A sheet-steel cabinet door of 2.3 kg turns through 120 degrees on two 5 mm pins, and this part ties the door to each pin. With the pin axis as datum and the door shut, the door's inside face is 7.3 mm in front and its side skirt 6.8 mm outboard. The fixed half of the hinge leaves a gap 30 mm long, and clears 6.5 mm round the axis. One hinge may carry the full 23 N of weight and 15 N sideways. The joint to the door is permanent and must not show outside. We need 3,000 a year, two per cabinet, for indoor use.

A small U does this: its web lies flat on the door and is welded there, and its two ears carry the pin. Outside it measures 29 mm, so it has 0.5 mm of play at each end of the 30 mm gap.

The ears are 11 mm wide, which leaves 1.3 mm to the skirt. They end 5.5 mm behind the axis with 5 mm corner radii, so they turn inside the 6.5 mm that the fixed half leaves free.

The load is slight: 15 N on one ear is 15 / (1.52 x 5) = 2 MPa. The weight rests on the lower ear and bends it at the web, 6.5 mm from the axis: 23 x 6.5 / (11 x 1.52^2 / 6) = 35 MPa, a quarter of the 140 MPa that DC01 bears before it yields. I choose 1.52 mm DC01 for easy welding to thin sheet rather than for strength. The blank is laser cut and folded, and the 5.2 mm holes are drilled through both ears afterwards so that they line up.

The part in OpenSCAD (millimetres):

```openscad
// Hinge fork.

$fn = 96;

THIN = 1.21;
MEDIUM = 1.52;
BEND = 1.2;
DEPTH = 200;
DOOR_INSIDE = DEPTH - THIN;
HINGE_Z = 191.5;
HINGE_LENGTH = 52;
KNUCKLE = 11;
HINGE_BORE = 5.2;

ear = 5.5;
ear_radius = 5;
half = HINGE_LENGTH / 2 - KNUCKLE - 0.5;
face = DOOR_INSIDE - HINGE_Z;
eps = 0.01;

// A block with its two upper corners rounded.
module arch(half, top, bottom, radius) {
    hull() {
        for (x = [-1, 1])
            translate([x * (half - radius), top - radius])
                circle(radius);
        translate([-half, bottom])
            square([2 * half, 1]);
    }
}

// A U section by its outside: half its width, the level of its web's face, and where its two legs end.
module channel(half, face, end, gauge, radius) {
    difference() {
        arch(half, face, end, radius + gauge);
        arch(half - gauge, face - gauge, end - 1, radius);
    }
}

// The fork from the side, with its rounded ears and the bore for the pin.
module side() {
    difference() {
        mirror([0, 1])
            arch(ear, ear, -face - 1, ear_radius);
        circle(d = HINGE_BORE);
    }
}

intersection() {
    rotate([90, 0, 90])
        linear_extrude(2 * (ear + eps), center = true)
            channel(half, face, -ear - eps, MEDIUM, BEND);
    rotate([90, 0, 0])
        linear_extrude(2 * (half + 1), center = true)
            side();
}
```
